Beside a robot's shoulder a bracket must hold the cable conduit and a round cap while the arm swings behind them. It stands on a milled lug with three M6 threads in line, at -55, 20 and 55 mm along the robot from the lug's middle, the datum; the swinging hub reaches 26 mm outward from that line. The conduit's clamp, 44 mm high with two M6 screws 50 mm apart, faces the arm 50 mm forward and 120 mm up, tilted by 30° with its forward screw lower, and the cap takes four M4 screws, at 45° to the vertical, on a 104 mm circle round the shoulder's axis, 150 mm forward and 293 mm up, where someone may lean with 200 N. It works indoors; 40 a year.

Hub, clamp and the 6 mm heads of the clamp's screws together need 26 + 44 + 6 = 76 mm outside the screw line. I set the upright's inner face at 88 mm, which leaves 12 mm for the moving hub.

One folded sheet does the job: a foot on the lug and an upright that leans forward to the shoulder's axis. Laser cutting and one bend need no tool of their own. The top is rounded at about 61 mm round the axis, so the cap's screws, 52 mm out, have 9 mm of edge.

The sheet is 6 mm S235, which gives the clamp's M6 threads one diameter of depth without nuts. Leaning on the cap bends the root with 200 × 0.293 = 59 N m; over its 180 mm width that is 54 MPa. The foot is weaker across its three screw holes: 147 - 3 × 6.6 = 127 mm is left there, which makes 77 MPa, a third of the steel's yield of 235 MPa. The inside bend radius is 7 mm.

The part in CadQuery (millimetres):

```python
"""Harness carrier."""

import math
import cadquery as cq

SHOULDER_X, SHOULDER_Z = 150, 505
CLEARANCE = {3: 3.4, 4: 4.5, 5: 5.5, 6: 6.6, 8: 9, 10: 11, 12: 13.5, 16: 18}


def polar(r, angle):
    return r * math.cos(math.radians(angle)), r * math.sin(math.radians(angle))


def ring_of(pcd, count, start=0):
    return tuple(polar(pcd / 2, start + 360 * k / count) for k in range(count))


def wrap(plane, circles):
    """An outline of arcs and their tangents, anticlockwise round circles (x, y, r)."""
    discs = [(cq.Vector(x, y), r) for x, y, r in circles]
    following = discs[1:] + discs[:1]
    normals = []
    for (a, ra), (b, rb) in zip(discs, following):
        way = b - a
        angle = math.atan2(way.y, way.x) - math.acos((ra - rb) / way.Length)
        normals.append(cq.Vector(math.cos(angle), math.sin(angle)))
    start = discs[0][0] + normals[0] * discs[0][1]
    outline = plane.moveTo(start.x, start.y)
    for (b, r), before, after in zip(following, normals, normals[1:] + normals[:1]):
        p = b + before * r
        outline = outline.lineTo(p.x, p.y)
        if r > 0:
            middle, end = b + (before + after).normalized() * r, b + after * r
            outline = outline.threePointArc((middle.x, middle.y), (end.x, end.y))
    return outline.close()


CLAMP_SPAN, CLAMP_M = 50, 6
CAP_SPOTS, CAP_M = ring_of(104, 4, 45), 4  # the cap's four screws
LUG_TOP = 212
CARRIER_SPOTS, CARRIER_M = [(-55, 0), (20, 0), (55, 0)], 6
CARRIER_SHEET, CARRIER_RADIUS, CARRIER_REACH = 6, 7, 81
CARRIER_FACE = -CARRIER_REACH - CARRIER_RADIUS  # inner face of the upright

t, r = CARRIER_SHEET, CARRIER_RADIUS
x0, x1 = -70, 110
hinge = t + r
cap_z = SHOULDER_Z - LUG_TOP - hinge
clamp_x, clamp_z = 50, 332 - LUG_TOP - hinge
clamp_spots = [(clamp_x + x, clamp_z + z)
               for x, z in (polar(-CLAMP_SPAN / 2, -30), polar(CLAMP_SPAN / 2, -30))]
cap_spots = [(SHOULDER_X + x, cap_z + z) for x, z in CAP_SPOTS]

web = (
    wrap(cq.Workplane("XY"),
         [(x0, -CARRIER_REACH, 0), (x1, -CARRIER_REACH, 0), (64, 12, 8), (-62, 12, 8)])
    .pushPoints(CARRIER_SPOTS)
    .circle(CLEARANCE[CARRIER_M] / 2)
    .extrude(t)
)

bend = (
    cq.Workplane("XZ", origin=(0, -CARRIER_REACH, 0))
    .moveTo(x0, 0)
    .rect(x1 - x0, t, centered=False)
    .revolve(90, (1, hinge), (0, hinge))
)

upright = (
    wrap(cq.Workplane("XZ", origin=(0, CARRIER_FACE, hinge)),
         [(x0, 0, 0), (x1, 0, 0), (SHOULDER_X, 172, 59), (SHOULDER_X, cap_z, 61), (-55, 46, 15)])
    .pushPoints(clamp_spots)
    .circle(CLAMP_M / 2)
    .pushPoints(cap_spots)
    .circle(CAP_M / 2)
    .extrude(t)
)

result = web.union(bend).union(upright).clean()
```
